To grind straight or slightly tapered work, the upper table of a tool grinder is swivelled finely on the lower one. A nut 394 mm from the pivot is held by a pin in the lower table; your part drives the upper table past it by hand. It must allow alignment to 0.01 mm over 300 mm.

Measured inward from the upper table's front face, a cast face that leans back 1 in 50, along the axis:
- a 12 mm hole to 40.5 mm;
- an open room to 164.5 mm, where the M10 x 1 nut, 24 mm long, travels 94 mm;
- an 8 mm hole to 178.5 mm;
- at 33.5 mm, an M6 set screw from below, ending 4 mm from the axis, for endwise location.

The lower table's top is 20 mm under the axis, and the pin pushes the nut about 17 mm under it. With the clamps loose, 300 N at the table's end, 470 mm from the pivot, gives 300 × 470/394 = 358 N along the axis. Dry grinding dust; 200 a year.

Alignment to 0.01 mm over 300 mm means moving the nut by 0.01 × 394/300 = 0.013 mm. With a 1 mm pitch and a 28 mm head, that is about 1.2 mm at the knurled rim, which fingers can feel. The head still clears the lower table by 6 mm.

The screw runs in both holes, on journals of 11.94 and 7.94 mm, with the M10 x 1 thread between them. The diameters fall from front to back, so it goes in from the front, through the nut.

A groove 6.2 mm wide takes the M6 set screw with 0.1 mm of play on each side, and so locates the screw both ways. Its floor is 7.5 mm across, the smallest section under the pull: 358 N over 44 mm² is 8 MPa. Across the set screw's own 4.8 mm core, the same force is 20 MPa. The pin's offset loads the thread harder: 358 N × 17 mm is 6.1 Nm, which bends the 8.77 mm core (66 mm³) with 92 MPa, under a third of C45's yield point of about 305 MPa. A groove's floor 8 mm across would touch the set screw's tip and drag on it. At 7.5 mm, run the set screw in to the floor and back it off a quarter turn, 0.25 mm: it then ends 4 mm from the axis. Secure it with threadlocker.

A 16 mm collar shades the 12 mm hole from dust, but stands 1 mm off the table's face. As that face leans, a collar against it would touch only at its lower edge and stand 0.3 mm off at the top. With the groove's play taken up, at least 0.7 mm is left at the lower edge, enough for a rough casting, so the face needs no machining. The price is 0.2 mm of endwise play, a fifth of a turn on reversing: bring the table to its setting from one side, and clamp it there.

All of it is round, so it is turned from C45 bar, then threaded, knurled and blackened.

The part in OpenSCAD (millimetres):

```openscad
// Taper screw, M10 x 1. z = 0 is the upper table's front face, and z points out of it, to the head.
// RIM_W is the upper table's width; TAPER_KEEPER_Y is the set screw's place from the middle of that width.

$fn = 96;

RIM_W = 205;
TAPER_KEEPER_Y = -69;
KEEPER_GROOVE = 6.2;
KEEPER_FLOOR = 7.5;  // across; the set screw's tip, 4 from the axis, runs free of it
COLLAR_GAP = 1;  // the collar stays off the table's leaning cast face

// Profiles are (radius, z).
module knurled_head(start) {
    edge_r = 2;
    polygon(concat(
        [[0, start], [8, start], [14, start + 4]],
        [for (a = [0 : 5 : 90])
            [14 - edge_r + edge_r * cos(a), start + 14 - edge_r + edge_r * sin(a)]],
        [[0, start + 14]]
    ));
}

module shank() {
    polygon([
        [0, -176], [3.47, -176], [3.97, -175.5], [3.97, -163],
        [5, -162], [5, -41], [5.97, -40], [5.97, COLLAR_GAP],
        [7.5, COLLAR_GAP], [8, COLLAR_GAP + 0.5], [8, 6], [0, 6]
    ]);
}

module keeper_groove() {
    translate([KEEPER_FLOOR / 2, -TAPER_KEEPER_Y - RIM_W / 2 - KEEPER_GROOVE / 2])
        square([3, KEEPER_GROOVE]);
}

rotate_extrude() {
    difference() {
        shank();
        keeper_groove();
    }
    knurled_head(6);
}
```
